A see-through lid keeps drips off the sloping control panel of a spraying cart and swings up by hand; 60 a year. Distances run down the slope from its hinge axis. Two hinge arms, 72 mm off the middle, take 2.9 mm screws at 23 and 41 mm and hold the lid's underside 33 mm above the cowl. It rests on strips of cowl 97 to 115 mm off the middle, where screw heads reach out to 110 mm. An emergency stop with a Ø40 head, 251 mm down and 60 mm left, tops out 43 mm above the cowl and must be free to strike. A charging socket begins at 288 mm and stays uncovered. A catch on the left side has two screws at 128 and 172 mm, 10.4 mm above the cowl.

Polycarbonate survives a lid that is dropped shut, and 3 mm sheet is stiff enough once its sides are turned down. Two hot bends with a 4 mm inside radius make the whole shape, so a simple form is enough for 60 a year.

The lid is 228 mm wide. Its sides then land on the cowl's strips at 111 to 114 mm, just outside the screw heads. It runs from 15 to 282 mm below the hinge and stops 6 mm short of the charging socket. The ends stay open: it sheds drips but does not seal.

The lid's top is 36 mm above the cowl, so the stop's head would hit it. A notch 46 mm wide, open at the lower edge, gives the head 3 mm all round and lets it stand nearly 7 mm proud for a palm. Its mouth is rounded to 5 mm.

Holes of 3.4 mm take the arms' four screws and the catch's two.

The part in CadQuery (millimetres):

```python
"""Clear lid: x from the middle, y up the slope with the hinge axis at y = 335, z square to the slope with the cowl's top at z = 9."""

import cadquery as cq

SIDES = (-1, 1)
CLEAR = {3: 3.4, 4: 4.5, 5: 5.5, 6: 6.6, 8: 9, 10: 11}
COWL_N = 7.5
COWL_T = 1.5
COWL_TOP = COWL_N + COWL_T
STOP_AT = (-60, 84)
COVER_W, COVER_S, COVER_N, COVER_T, COVER_R = 228, (53, 320), 42, 3, 4
STOP_NOTCH = 46
ARM_X = 72
ARM_SCREWS = (294, 312)
CATCH_S, CATCH_SIZE, CATCH_SCREWS, MAGNET = 185, (12, 70, 14), 44, (8, 3)


def rounded_block(width, top, radius):
    """A block the length of the lid, from the cowl's top up, with its two long upper edges rounded."""
    return (
        cq.Workplane("XZ", origin=(0, COVER_S[0], 0))
        .moveTo(0, (COWL_TOP + top) / 2)
        .rect(width, top - COWL_TOP)
        .extrude(-(COVER_S[1] - COVER_S[0]))
        .edges("|Y and >Z")
        .fillet(radius)
    )


CATCH_N = COWL_TOP + MAGNET[1] + 0.4

part = rounded_block(COVER_W, COVER_N + COVER_T, COVER_R + COVER_T).cut(
    rounded_block(COVER_W - 2 * COVER_T, COVER_N, COVER_R)
)

notch = (
    cq.Workplane("XY", origin=(STOP_AT[0], COVER_S[0], COVER_N))
    .slot2D(2 * (STOP_AT[1] - COVER_S[0]) + STOP_NOTCH, STOP_NOTCH, 90)
    .extrude(COVER_T)
)
reach = STOP_NOTCH / 2 + 1
part = (
    part.cut(notch)
    .edges("|Z")
    .edges(
        cq.selectors.BoxSelector(
            (STOP_AT[0] - reach, COVER_S[0] - 1, COVER_N),
            (STOP_AT[0] + reach, COVER_S[0] + 1, COVER_N + COVER_T),
        )
    )
    .fillet(5)
)

arm_holes = (
    cq.Workplane("XY", origin=(0, 0, COVER_N))
    .pushPoints([(side * ARM_X, s) for side in SIDES for s in ARM_SCREWS])
    .circle(CLEAR[3] / 2)
    .extrude(COVER_T)
)
catch_holes = (
    cq.Workplane("YZ", origin=(-COVER_W / 2, 0, 0))
    .pushPoints([(CATCH_S + side * CATCH_SCREWS / 2, CATCH_N + CATCH_SIZE[2] / 2) for side in SIDES])
    .circle(CLEAR[3] / 2)
    .extrude(COVER_T)
)

result = part.cut(arm_holes).cut(catch_holes)
```
